A 25 g toy hovers on four blades in two stacked rotors. This blade is for the lower rotor, which turns clockwise seen from above.

Requirements:
- Lift: 0.062 N per blade at 2,230 rpm; up to 2,600 rpm in a climb.
- Hub: a 2 mm stud, 13 mm from the mast, between plates 1.8 mm apart. The plates' rounded outer ends reach 3.1 mm from the stud's centre.
- The blade swings freely on the stud and must stop at 60° either way. For this the hub has a nose 0.8 mm wide, on the line toward the mast, which ends 2.2 mm from the stud's centre.
- Reach: no more than 77 mm from the stud.
- It will hit fingers, walls and floors. It must neither hurt nor break.
- Light, and all blades alike without trimming.
- 600,000 a year, in red.

Repeated knocks decide the material: polypropylene bends and comes back where a stiffer plastic would crack. Coloured red and injection moulded, every blade comes out alike.

The blade reaches 67 mm from the stud and narrows from about 16 mm near the root to 9 mm at the tip. At 2,230 rpm that area needs a lift coefficient near 1, which is much for a flat plate, so the section is cambered. It is also twisted, from about 21° near the root to 12° at the faster tip. The leading edge lies on the clockwise side.

At 0.7 mm thick it weighs about half a gram and pulls 1.8 N at full speed. The root is flat, 1.5 mm thick, with 0.3 mm of play between the plates and a 2.2 mm hole on the stud.

Toward the mast the root is cut back to a 1.9 mm radius to clear the hub's nose. The shoulders beside the cut, which reach out to 2.6 mm, meet the nose's corners at 59°. The missing degree is less than the play on the stud, which shifts the stop by up to 2.6° either way. The tip's corners are rounded, 5 mm at the leading one and 1 mm at the trailing one. The 136° bend where the leading edge ends, 63.5 mm from the stud, hits fingers too. Left plain it would meet them with a sharp corner, so it is rounded to 3 mm.

The model, in CadQuery:

```python
"""Lower blade."""

import math
import cadquery as cq

STOP_GAP = 0.02
BLADE_SWING = 60
PIVOT_D = 2
PIVOT_PLAY = 0.2
NOSE_W = 0.8
BLADE_T, ROOT_T, ROOT_R, ROOT_RECESS_R, NECK_W = 0.7, 1.5, 2.6, 1.9, 4
BLADE_ROOT, BLADE_TIP = (5.6, 2.5, 2.4, 22.5), (68, 2, 2.6, 18.5)
BLADE_RISE_X, BLADE_RISE_LAG = 3.9, 0.6  # where the flat neck ends, and how much sooner its top rises
LEADING_EDGE = ((BLADE_RISE_X, NECK_W / 2), (5.8, 3.4), (63.5, 2.6))
TIP_CURVE = ((65.9, 0.2), (66.8, -5.5))
TRAILING_EDGE = ((13.2, -13.2), (7.6, -4.4), (BLADE_RISE_X, -NECK_W / 2))
BLADE_CORNER_R = (3, 5, 1, 2.5, 5)  # the end of the leading edge, the two corners of the tip, the heel and the throat of the trailing edge
BLADE_SPAN = (-15, -11, -7, -3, 1, 5)  # where the camber is laid out
DEEP = 14


def fan(first, last, steps):
    return [(math.cos(a), math.sin(a)) for a in (first + (last - first) * k / steps for k in range(steps + 1))]


def under_blade(lower, hand=1):
    """All that lies under a blade's upper or lower face: flat at the root, then cambered and twisted. hand -1 is the lower rotor's."""
    t = BLADE_T * lower

    def slice_at(x, crest_y, crest_z, radius):
        heights = [crest_z - radius + math.sqrt((radius - t) ** 2 - (y - crest_y) ** 2) if radius else crest_z for y in BLADE_SPAN]
        crown = [cq.Vector(x, hand * y, z) for y, z in zip(BLADE_SPAN, heights)]
        floor = [cq.Vector(x, p.y, -DEEP) for p in (crown[-1], crown[0])]
        sides = [cq.Edge.makeLine(a, b) for a, b in zip([crown[-1], *floor], [*floor, crown[0]])]
        return cq.Wire.assembleEdges([cq.Edge.makeSpline(crown, parameters=list(BLADE_SPAN)), *sides])

    flat, late = ROOT_T / 2 - ROOT_T * lower, BLADE_RISE_LAG * lower
    slices = [
        slice_at(-2 * NECK_W, 0, flat, 0),
        slice_at(BLADE_RISE_X - BLADE_RISE_LAG + late, 0, flat, 0),
        slice_at(BLADE_ROOT[0] + late, *BLADE_ROOT[1:]),
        slice_at(*BLADE_TIP),
    ]
    return cq.Workplane(obj=cq.Solid.makeLoft(slices, True))


def blade_plan(hand=1):
    """A blade seen from above; the shoulders beside its root stop it when it folds."""
    shoulder = math.radians(BLADE_SWING) + math.asin((NOSE_W / 2 + STOP_GAP) / ROOT_R)
    outline = [(0, -NECK_W / 2), (0, NECK_W / 2), *LEADING_EDGE, *TIP_CURVE, *TRAILING_EDGE, (0, -NECK_W / 2)]
    plan = cq.Sketch().polygon([(x, hand * y) for x, y in outline])
    for (x, y), radius in zip((LEADING_EDGE[-1], *TIP_CURVE, *TRAILING_EDGE[:2]), BLADE_CORNER_R):
        plan = plan.reset().vertices(cq.selectors.NearestToPointSelector((x, hand * y, 0))).fillet(radius)
    return (
        plan.reset()
        .circle(ROOT_R)
        .polygon([(0, 0), *((-DEEP * c, DEEP * s) for c, s in fan(-shoulder, shoulder, 2)), (0, 0)], mode="s")
        .circle(ROOT_RECESS_R)
        .circle((PIVOT_D + PIVOT_PLAY) / 2, mode="s")
        .clean()
    )


def blade_blank(hand):
    return (
        cq.Workplane("XY")
        .placeSketch(blade_plan(hand))
        .extrude(3 * NECK_W, both=True)
        .intersect(under_blade(False, hand))
    )


hand = -1

result = blade_blank(hand).cut(under_blade(True, hand))
```
